Between a servo motor's rear housing and its encoder cover a joint must keep out water jets at up to about 70 °C. Metal stops hold the two faces 0.8 mm apart; both are 54 mm squares whose corners are grooved at 5 mm radius, leaving flats 33.4 mm wide, around a 46 mm spigot. Four M3 screws cross the joint at (±22.8, ±12.8) mm from the centre. Four 6 mm bores for the tie screws' heads open in the housing's face at (±12.8, ±23.2) mm. The cover's bore is 46.9 mm across at its mouth, and draft leaves the cover's outer edge 0.25 mm inside the housing's beside the tie screws' bores. One seal goes into each motor, 10,000 a year.

A flat ring of NBR, cut from sheet with a steel-rule die, fills the whole face. The stops fix the gap at 0.8 mm, so 1 mm sheet is squeezed by 20% however hard the screws are pulled.

The hole is 46 mm, which lets the spigot centre the gasket during assembly. The screw holes are 3.4 mm. Between them and the spigot hole the rubber is 1.45 mm wide, its narrowest point, and the cover presses 1.0 mm of that; at the corner grooves it is 2.7 mm. The rubber runs unbroken round the spigot hole, so water that comes down a screw hole still meets rubber before it reaches the inside.

The gasket also covers the tie screws' bores, and over them nothing presses it. Between each bore and the outer edge both faces grip a strip only 0.55 mm wide; between the bore and the spigot they grip 0.05 mm, which can't be counted on. This is the joint's weak spot: a nick or grit across the outer strip lets water in, so both faces must be clean and whole there before the cover goes on.

CAD program (FreeCAD, mm):

```python
"""Cover gasket."""

import math
import FreeCAD as App
import Part
from FreeCAD import Vector


def corners(x, y):
    return [(x, y), (-x, y), (-x, -y), (x, -y)]


CLEAR = {2: 2.2, 2.5: 2.9, 3: 3.4}
SIDE = 54
FACE_W, GROOVE_R, EDGE_R = 33.4, 5, 1.2
SPIGOT_D = 46
GASKET_T = 1
COVER_SCREWS = corners(22.8, 12.8)


def grooved(z, length):
    """The grooved square."""
    half, land = SIDE / 2, FACE_W / 2
    p = Part.makeBox(2 * land, 2 * half, length, Vector(-land, -half, z))
    p = p.fuse(Part.makeBox(2 * half, 2 * land, length, Vector(-half, -land, z))).removeSplitter()
    for radius, inner in ((EDGE_R, False), (GROOVE_R, True)):
        lengthwise = [e for e in p.Edges if e.BoundBox.ZLength > 0.9 * length]
        near = (land, land) if inner else (land, half)
        p = p.makeFillet(radius, [e for e in lengthwise if math.dist(sorted((abs(e.CenterOfMass.x), abs(e.CenterOfMass.y))), near) < 1])
    return p


holes = [Part.makeCylinder(SPIGOT_D / 2, GASKET_T + 2, Vector(0, 0, -1))]
for x, y in COVER_SCREWS:
    holes.append(Part.makeCylinder(CLEAR[3] / 2, GASKET_T + 2, Vector(x, y, -1)))

result = grooved(0, GASKET_T).cut(holes)
Part.show(result)
```
